Carries one position switch on the outside of an actuator's round switch tower. The user slides it round and clamps it. Two per actuator, 6,000 a year.

Heights are from the tower's flange, radii from its axis.
- Tower: 23.5 mm diameter at the top, widening downward by 0.6° a side, with a 0.5 mm fillet at its foot. From 16.8 to 20.2 mm an open slot runs all round for the clamping screw; above it the cap's skirt is 23.5 mm too. Above 22 mm the cap is 24.5 mm, with angle marks every 5°.
- Clamping: an M3 pan screw at 18.5 mm height, into a loose block behind the rim.
- Switch: lies along the tower; its lug is held by an M2.5 screw at 4.5 mm height, on a seat at 18.4 mm radius, tilted by 10°. It senses at 10 mm height.
- The user must be able to read the holder's angle and see the sensing point.
- Stay within 22 mm radius and 25 mm height.
- Indoors, 5 to 60 °C.

It is a light bracket with many small features, so it is moulded in PA6-GF30, parted under its outer plate.

The plate is 3 mm thick and 11 mm wide, and stands on a 2.4 mm web along the middle. That leaves 4.3 mm beside the web for the switch, close to the tower. On the switch's side the boss under the seat narrows this to 3.3 mm at 4.5 mm height, and the M3 screw's boss to 1.2 mm at 18.5 mm. At the lower end a 2 mm saddle as wide as the plate follows the tower's curve. Together with the boss near the top it keeps the holder from rocking when clamped.

The M3 screw runs through an 8.6 mm boss that carries its pull to the tower. A counterbore 3.3 mm deep sinks the 2.4 mm head. Above 22 mm the holder steps back, 0.2 mm clear of the cap, and slides freely.

At the lower end the plate is cut down to the tilted seat. Its M2.5 hole is tilted 10° from the mould's opening direction, so it is drilled and tapped afterwards. A small triangle marks the sensing point, and a groove at the top end is read against the cap's marks.

CAD program (FreeCAD, mm):

```python
"""Tall holder. Origin: the tower's axis at the flange. 

The switch lies beside the web, its lug screwed to the seat. The pointer marks its sensing point; the index is read against the cap's ticks."""

import FreeCAD as App
import Part
from FreeCAD import Vector
from math import cos, radians, sin, tan

SCREW_PLAY = 0.3  # makes the M3 screw's hole 3.3, between ISO 273 fine (3.2) and medium (3.4)
FRONT_EDGE = 0.5
DRAFT = 0.6
CORE_DRAFT = 1
DIE_DRAFT = 2
TOWER_D, TOWER_H, TOWER_WALL, TRACK_W = 23.5, 16.8, 1.5, 3.4
TOWER_BLEND = 0.5
CAP_D = 24.5
CAP_H = 4.8
SKIRT_H = 1.8
CLAMP_SCREW = 3
CAP_Z = TOWER_H + TRACK_W
TRACK_Z = TOWER_H + TRACK_W / 2
RIM_R = TOWER_D / 2 - TOWER_WALL
HOLDER_L, HOLDER_GAP = 24, 0.2
TALL_X, TALL_W, TALL_PLATE, TALL_FOOT_W, TALL_END = 19.5, 11, 3, 7, 2
TALL_BORE_D, TALL_BORE_H, TALL_BEVEL_W, TALL_BEVEL_H = 6.2, 3.3, 0.5, 1.5
INDEX_X, INDEX_W, POINTER_Z, POINTER_R, MARK_H = 16, 1.8, 10, 0.7, 0.3
TALL_WEB, TALL_BOSS_D, SEAT_BOSS_D = 2.4, 8.6, 5.4
SEAT_L, SEAT_X, SEAT_CANT, SEAT_SCREW, SEAT_SCREW_Z = 8.5, 18.4, -10, 2.5, 4.5
INWARD = Vector(-1, 0, 0)


def lean(height, draft):
    return height * tan(radians(draft))


def outline(points):
    """A closed face through the points."""
    return Part.Face(Part.makePolygon(points + points[:1]))


def drafted(x, amount, angle, z, height, width, radius=0):
    """A block along X whose walls lean in from the rectangle at x by the draft angle."""
    reach = abs(amount)
    inset = lean(reach, angle)
    side, top, r = width / 2, z + height, radius
    if r:
        # two crossed wedges, with a quarter of a cone in each corner
        block = Part.makeWedge(-side, 0, z + r, z + r, inset - side, side, reach, top - r, top - r, side - inset)
        parts = [Part.makeWedge(r - side, 0, z, z + inset, r - side, side - r, reach, top, top - inset, side - r)]
        for turn, px, pz in ((0, side - r, z + r), (90, r - side, z + r), (180, r - side, top - r), (270, side - r, top - r)):
            corner = Part.makeCone(r, r - inset, reach, Vector(0, 0, 0), Vector(0, 0, 1), 90)
            rotation = App.Rotation(Vector(0, 1, 0), turn) * App.Rotation(Vector(1, 0, 0), -90)
            parts.append(corner.transformed(App.Placement(Vector(px, 0, pz), rotation).toMatrix()))
        block = block.multiFuse(parts).removeSplitter()
    else:
        block = Part.makeWedge(-side, 0, z, z + inset, inset - side, side, reach, top, top - inset, side - inset)
    rotation = App.Rotation(Vector(0, 0, 1), -90 if amount > 0 else 90)
    return block.transformed(App.Placement(Vector(x, 0, 0), rotation).toMatrix())


def tower_room():
    """What tower and cap take out of a holder."""
    tower, rim, step = TOWER_D / 2, CAP_D / 2 + HOLDER_GAP, CAP_Z + SKIRT_H - HOLDER_GAP
    root = tower + lean(TOWER_H - TOWER_BLEND, DRAFT)
    points = [(0, 0), (root + TOWER_BLEND, 0), (root, TOWER_BLEND), (tower, TOWER_H), (tower, step), (rim, step),
              (rim, CAP_Z + CAP_H), (0, CAP_Z + CAP_H)]
    room = outline([Vector(r, 0, z) for r, z in points]).revolve(Vector(0, 0, 0), Vector(0, 0, 1), 360)
    return room.rotated(Vector(0, 0, 0), Vector(0, 0, 1), 180)  # keeps the seam away from the holder


def switch_seat():
    """The canted seat of the tall holder, where the switch's lug is screwed on."""
    return App.Placement(Vector(SEAT_X, 0, SEAT_SCREW_Z), App.Rotation(Vector(0, 0, 1), SEAT_CANT))


tapped = True

under, length = TALL_X - TALL_PLATE, HOLDER_L - HOLDER_GAP
depth = under - RIM_R

plate = drafted(under, TALL_PLATE, DIE_DRAFT, HOLDER_GAP, length, TALL_W, FRONT_EDGE)
web = [drafted(under, -depth, CORE_DRAFT, HOLDER_GAP, length, TALL_WEB)]
for z in (HOLDER_L - TALL_END, HOLDER_GAP):
    web.append(drafted(under, -depth, CORE_DRAFT, z, TALL_END, TALL_W, FRONT_EDGE))
for d, y, z in ((TALL_BOSS_D, 0, TRACK_Z), (SEAT_BOSS_D, -lean(TALL_PLATE, SEAT_CANT), SEAT_SCREW_Z)):
    web.append(Part.makeCone(d / 2, d / 2 - lean(depth, CORE_DRAFT), depth, Vector(under, y, z), INWARD))
holder = plate.multiFuse(web).removeSplitter()

cuts = []
for side in (1, -1):
    flank = [(under, side * TALL_W / 2), (RIM_R, side * TALL_FOOT_W / 2), (RIM_R, side * TALL_W)]
    cuts.append(outline([Vector(x, y, SEAT_L) for x, y in flank]).extrude(Vector(0, 0, HOLDER_L)))
    bevel = [(TALL_X - TALL_BEVEL_H, side * TALL_W / 2), (TALL_X, side * (TALL_W / 2 - TALL_BEVEL_W)), (TALL_X, side * TALL_W / 2)]
    cuts.append(outline([Vector(x, y, 0) for x, y in bevel]).extrude(Vector(0, 0, HOLDER_L)))

index = drafted(INDEX_X, -depth, -CORE_DRAFT, HOLDER_L - MARK_H, 2 * MARK_H, INDEX_W)
corners = [(POINTER_R * sin(radians(a)), POINTER_Z + POINTER_R * cos(radians(a))) for a in (180, 60, -60)]
pointer = outline([Vector(TALL_X, y, z) for y, z in corners]).extrude(INWARD * MARK_H)
cuts += [index, pointer, tower_room()]

clamp = Vector(TALL_X, 0, TRACK_Z)
cuts.append(Part.makeCylinder((CLAMP_SCREW + SCREW_PLAY) / 2, TALL_X, clamp, INWARD))
cuts.append(Part.makeCylinder(TALL_BORE_D / 2, TALL_BORE_H, clamp, INWARD))

seat = switch_seat().toMatrix()
room = Part.makeBox(TALL_W, 2 * TALL_W, 2 * SEAT_L, Vector(0, -TALL_W, -SEAT_L - SEAT_SCREW_Z))
cuts.append(room.transformed(seat))
if tapped:
    hole = Part.makeCylinder(SEAT_SCREW / 2, TALL_X, Vector(1, 0, 0), INWARD)
    cuts.append(hole.transformed(seat))

for tool in cuts:
    holder = holder.cut(tool)

result = holder.removeSplitter()
Part.show(result)
```
